- **Job:** the case that encloses the main processor of a pump controller board and guards its leads in trays and in handling.
- **Datum:** centre of the package, on the board's surface.
- **Leads:** 132, 33 on each of four sides, 0.635 mm pitch, 0.25 wide and 0.2 thick. They leave the case 2.4 mm above the board, at 12.05 mm from the centre, and their tips end at 13.7 mm.
- **Lead 1:** the middle one on the +Y side; it must be recognisable from above.
- **Placing:** by a suction nozzle on the top face.
- **Standard:** JEDEC MO-069.
- **Surroundings:** air of 0 to 50 °C; the board is washed after soldering, so water must pass underneath.
- **Number:** 2,000 a year.

The leads are finer than the handling they get, so the case has to reach past them. It is epoxy, transfer moulded around the lead frame.

The body is 24.1 mm square and runs from 0.6 to 4.2 mm above the board; the 0.6 mm gap lets wash water through. The mould parts at the leads, so the sides draft 7° both up and down from a 0.2 mm straight band.

A bumper runs out at each corner to a 27.9 mm square, 0.25 mm beyond the lead tips. Draft reduces that to 0.04 mm at the underside. The bumpers are 2.4 mm wide. At about 2.5 mm they would touch the end leads, whose edges lie 10.29 mm from the centre line.

The top is flat for the nozzle. A dimple 1.2 mm across and 0.1 mm deep marks lead 1.

CAD program (CadQuery, mm):

```python
"""Processor."""

import math

import cadquery as cq

CHIP_H, CHIP_STANDOFF, CHIP_LEAD_Z, CHIP_LEAD_T, CHIP_DRAFT = 4.2, 0.6, 2.4, 0.2, 7
DIMPLE_D, DIMPLE_DEEP = 1.2, 0.1  # marks of lead 1
BUMPER_W = 2.4
BUMPER_SPAN = 27.9

side, low, high = 24.1, CHIP_LEAD_Z - CHIP_LEAD_T / 2, CHIP_LEAD_Z + CHIP_LEAD_T / 2


def outline(inset=0):
    """Corners of the square body with its four bumpers, drawn in by inset."""
    a = side / 2 - inset
    b = BUMPER_SPAN / 2 - inset
    k = math.sqrt(2) * (BUMPER_W / 2 - inset)
    points = [(a, a - k), (b, b - k), (b, b), (b - k, b), (a - k, a)]
    for _ in range(3):
        points += [(-y, x) for x, y in points[-5:]]
    return points


middle = cq.Workplane("XY", origin=(0, 0, low)).polyline(outline()).close().extrude(CHIP_LEAD_T)
top = (
    cq.Workplane("XY", origin=(0, 0, high))
    .polyline(outline())
    .close()
    .extrude(CHIP_H - high, taper=CHIP_DRAFT)
)
bottom_h = low - CHIP_STANDOFF
bottom = (
    cq.Workplane("XY", origin=(0, 0, CHIP_STANDOFF))
    .polyline(outline(bottom_h * math.tan(math.radians(CHIP_DRAFT))))
    .close()
    .workplane(offset=bottom_h)
    .polyline(outline())
    .close()
    .loft()
)
case = middle.union(top).union(bottom)

# dimple at lead 1
dimple = (
    cq.Workplane("XY", origin=(0, side / 2 - 1.5 * DIMPLE_D, CHIP_H))
    .circle(DIMPLE_D / 2)
    .extrude(-DIMPLE_DEEP)
)

result = case.cut(dimple)
```
